The last gear in a toy truck's drive turns the rear axle, a 2.5 mm steel shaft. Measured along the shaft from the gearbox's inner face, the shaft is knurled from 0.5 to 8 mm, and a 12-tooth pinion (module 0.5, 20°, profile shift +0.3) runs from 0 to 5 mm at a centre distance of 12 mm. The gear must slow it 3:1 with about 0.1 mm of play. Below the shaft the housing leaves a trough 5 mm wide and 10.1 mm deep, and along the shaft there is 9.5 mm. A stalled motor puts up to 65 N mm on the axle in either direction; the gears are greased and run indoors, and 100,000 are needed a year.

A ratio of 3:1 on 12 teeth takes 36, and a profile shift of −0.3 keeps the centres at 12 mm. The tips are then 18.7 mm across and clear the trough's floor by 0.75 mm. Each tooth is thinned by 0.06 mm for its half of the play.

The load at the teeth is 65 / 9 = 7.2 N. Moulded acetal carries that on a 3 mm face and runs well with little grease. The face lies from 0.5 to 3.5 mm, inside the pinion's width, so some end float does no harm.

The grip on the shaft matters more: 65 / 1.25 = 52 N at its surface. The bore is therefore 2.45 mm, pressed over the knurl, and a 5.6 mm hub makes it 8 mm long. The web is thinned to 1.7 mm, close to the 1.5 mm rim under the teeth, so the gear cools evenly and stays round.

The model, in FreeCAD:

```python
"""Axle gear."""

from math import acos, cos, pi, radians, sin, tan
import FreeCAD as App
import Part
from FreeCAD import Vector

DRAFT = 1
AXLE_D = 2.5
MODULE = 0.5
GEARS = (26, 32, 36)
SHIFT = 0.3
BACKLASH = 0.12
GEAR_L = 8.5
WHEEL_FACE = (0.5, 3.5)
WEB_TOP = 2.2


def spline(points):
    curve = Part.BSplineCurve()
    curve.interpolate(points)
    return curve.toShape()


def teeth(z, count, shift, phase=0, addendum=1):
    """Involute outline, 20 degrees, with a tooth on +x at phase 0."""
    r, pressure = MODULE * count / 2, radians(20)
    base, root, tip = r * cos(pressure), r + MODULE * (shift - 1.25), r + MODULE * (shift + addendum)

    def involute(a):
        return tan(a) - a

    def half(q):
        thickness = MODULE * (pi / 2 + 2 * shift * tan(pressure)) - BACKLASH / 2
        return thickness / (2 * r) + involute(pressure) - involute(acos(min(base / q, 1)))

    def at(q, a):
        return Vector(q * cos(a), q * sin(a), z)

    radii = [base + (tip - base) * (j / 4) ** 1.5 for j in range(5)]
    edges = []
    for k in range(count):
        a = 2 * pi * (k + phase) / count
        rising = [at(q, a - half(q)) for q in radii]
        falling = [at(q, a + half(q)) for q in reversed(radii)]
        start = at(root, a - half(root))
        end = at(root, a + half(root))
        next_start = at(root, a + 2 * pi / count - half(root))
        edges += [
            Part.makeLine(start, rising[0]),
            spline(rising),
            Part.makeLine(rising[-1], falling[0]),
            spline(falling),
            Part.makeLine(falling[-1], end),
            Part.makeLine(end, next_start),
        ]
    return Part.Face(Part.Wire(edges))


wheel = teeth(WHEEL_FACE[0], GEARS[2], -SHIFT, 0.5).extrude(
    Vector(0, 0, WHEEL_FACE[1] - WHEEL_FACE[0])
)

recess = Part.makeCylinder(
    (MODULE * GEARS[2] - 4.5) / 2, WHEEL_FACE[1] - WEB_TOP, Vector(0, 0, WEB_TOP)
)

hub_l = GEAR_L - WEB_TOP
hub = Part.makeCone(
    5.6 / 2, 5.6 / 2 - hub_l * tan(radians(DRAFT)), hub_l, Vector(0, 0, WEB_TOP)
)

bore = Part.makeCylinder((AXLE_D - 0.05) / 2, GEAR_L)

result = wheel.cut(recess).fuse(hub).cut(bore)
Part.show(result)
```
